- Job: press a round toothed rack into its pinion from behind and guide it, without play. Two work in each robot lift, so 800 a year.
- Datum: the rack's axis, measured away from the pinion.
- Rack: 20 mm round, hardened and chromed, sliding at up to 2.8 m/s over 400 mm, greased.
- Housing: aluminium, with a 26 mm bore square to the rack, open at a face 28 mm from the datum. A flat cover closes it.
- Spring: 12 mm outside, 13 mm long when fitted, bearing on the cover; it pushes with 217 N.
- Inside the spring an M5 adjuster comes through the cover and must catch this part after 0.05 mm of retreat.
- Peak load about 290 N: the rack overcomes the spring at 450 N of thrust, and the thrust peaks at 600 N.

It slides on hard chrome and in an aluminium bore, so I choose phosphor bronze. The body is turned to 25.95 mm, which gives 0.05 mm of play in the housing, and the saddle is then milled across its end.

The saddle has the rack's 10 mm radius. The body begins 1.5 mm behind the rack's axis, so it holds almost the full width of the rack's back without touching the toothed half. The bearing area is about 450 mm², and 290 N gives 0.6 MPa. The saddle also keeps the yoke from turning in its bore.

A 12.5 mm pocket takes the spring. Its floor lies 15 mm from the rack's axis, just where a 13 mm spring reaches from the cover, and leaves 5 mm of bronze behind the saddle. The adjuster lands on the same floor. The back ends 0.5 mm short of the cover, so the 0.05 mm retreat is stopped by the adjuster and never by the cover.

CAD program (FreeCAD, mm):

```python
"""Rack yoke."""

import FreeCAD as App
import Part
from FreeCAD import Vector

RACK_AT = (433, 8)
RACK_D = 20
YOKE_D = 26
YOKE_BACK = 0.5
YOKE_SPRING = dict(wire=2, outer=12, active_coils=3, free_length=17, fitted_length=13)
LIFT_FRONT = 461
SLIDE_FIT = 0.05


def section(points):
    """A half section (radius, z) to revolve about z."""
    corners = [Vector(r, 0, z) for r, z in points]
    return Part.Face(Part.makePolygon(corners + corners[:1]))


def turned(points):
    return section(points).revolve(Vector(0, 0, 0), Vector(0, 0, 1), 360)


YOKE_FACE = LIFT_FRONT - RACK_AT[0]
YOKE_SEAT, YOKE_BORE = YOKE_FACE - YOKE_SPRING["fitted_length"], YOKE_SPRING["outer"] + 0.5  # of the spring
YOKE_R = (YOKE_D - SLIDE_FIT) / 2
YOKE_PROFILE = [(YOKE_R - 0.5, 1.5), (YOKE_R, 2), (YOKE_R, YOKE_FACE - YOKE_BACK - 0.5), (YOKE_R - 0.5, YOKE_FACE - YOKE_BACK)]


def make_rack_yoke():
    """The rack's axis is x."""
    yoke = turned([(0, YOKE_PROFILE[0][1]), *YOKE_PROFILE, (0, YOKE_PROFILE[-1][1])])
    rack = Part.makeCylinder(RACK_D / 2, 2 * YOKE_D, Vector(-YOKE_D, 0, 0), Vector(1, 0, 0))
    bore = Part.makeCylinder(YOKE_BORE / 2, YOKE_FACE - YOKE_SEAT, Vector(0, 0, YOKE_SEAT))
    return yoke.cut(rack).cut(bore).removeSplitter()


result = make_rack_yoke()
Part.show(result)
```
